Electrical gear on an upright plate needs a hood against dust and mopping water. You design its main shell; two flat ends, 2 mm thick, and a flange ring are joined to it. The ring's opening is 780 × 264 mm and fits round the finished hood.

Take the plate's front face and the middle of the gear as zero. The gear reaches up to 382 mm to the sides, 125 mm down and 117 mm up, and its cable loops stand 123 mm out. A body panel of the vehicle hangs 185 mm out.

The ring carries a foam gasket, 5 mm thick, that should be squeezed to 3.5 mm and no further. Damp air will get in over time, and water must not collect. 60 a year.

The shell is one U-shaped sheet that forms front, floor and roof, so water meets no seam along the upper or lower front edge. It is 2 mm DC01, laser cut and folded, with 2 mm inside radius. After welding to its ends it is powder coated.

Outside it is 264 mm high to fill the ring. Inside that gives 130 mm above and below the middle, 5 mm more than the gear needs. It is 776 mm long, and the two ends bring it to 780.

The depth is 137 mm from front to rim. Inside, 135 mm leaves 12 mm over the cable loops, and 48 mm stays free to the body panel. The rim itself stops on the mounting plate, so the screws can't squeeze the gasket beyond its 3.5 mm. A 6 mm hole in the floor, 20 mm behind the front, lets condensed water out.

CAD program (FreeCAD, mm):

```python
"""Hood shell. Front, floor and roof; it lies on its front."""

import math

import FreeCAD as App
import Part
from FreeCAD import Vector

HOOD_W = 780
HOOD_H = 264
HOOD_DEEP = 137
HOOD_T = 2
HOOD_FOLD = [((HOOD_T - HOOD_H) / 2, HOOD_DEEP), ((HOOD_T - HOOD_H) / 2, HOOD_T / 2), ((HOOD_H - HOOD_T) / 2, HOOD_T / 2), ((HOOD_H - HOOD_T) / 2, HOOD_DEEP)]
WEEP_D = 6


def folded(corners, t, r):
    """Section of folded sheet round its middle line."""
    points = [Vector(0, y, z) for y, z in corners]
    ways = [(b - a).normalize() for a, b in zip(points, points[1:])]
    normals = [Vector(1, 0, 0).cross(way) for way in ways]
    radius = r + t / 2
    sides = []
    starts = []
    ends = []
    for off in (-t / 2, t / 2):
        side = []
        start = points[0] + normals[0] * off
        starts.append(start)
        for i in range(1, len(points) - 1):
            half = ways[i - 1].getAngle(ways[i]) / 2
            setback = radius * math.tan(half)
            inward = (ways[i] - ways[i - 1]).normalize()
            centre = points[i] + inward * (radius / math.cos(half))
            a = points[i] - ways[i - 1] * setback + normals[i - 1] * off
            b = points[i] + ways[i] * setback + normals[i] * off
            middle = centre - inward * (a - centre).Length
            side.append(Part.LineSegment(start, a).toShape())
            side.append(Part.Arc(a, middle, b).toShape())
            start = b
        end = points[-1] + normals[-1] * off
        side.append(Part.LineSegment(start, end).toShape())
        ends.append(end)
        sides.append(side)
    start_edge = Part.LineSegment(*starts).toShape()
    end_edge = Part.LineSegment(*ends).toShape()
    return Part.Face(Part.Wire(sides[0] + [end_edge] + sides[1][::-1] + [start_edge]))


half_w = HOOD_W / 2 - HOOD_T
section = folded(HOOD_FOLD, HOOD_T, HOOD_T).translated(Vector(-half_w, 0, 0))
shell = section.extrude(Vector(2 * half_w, 0, 0))
weep = Part.makeCylinder(WEEP_D / 2, HOOD_T, Vector(0, -HOOD_H / 2, 20), Vector(0, 1, 0))
shell = shell.cut(weep)

result = shell
Part.show(result)
```
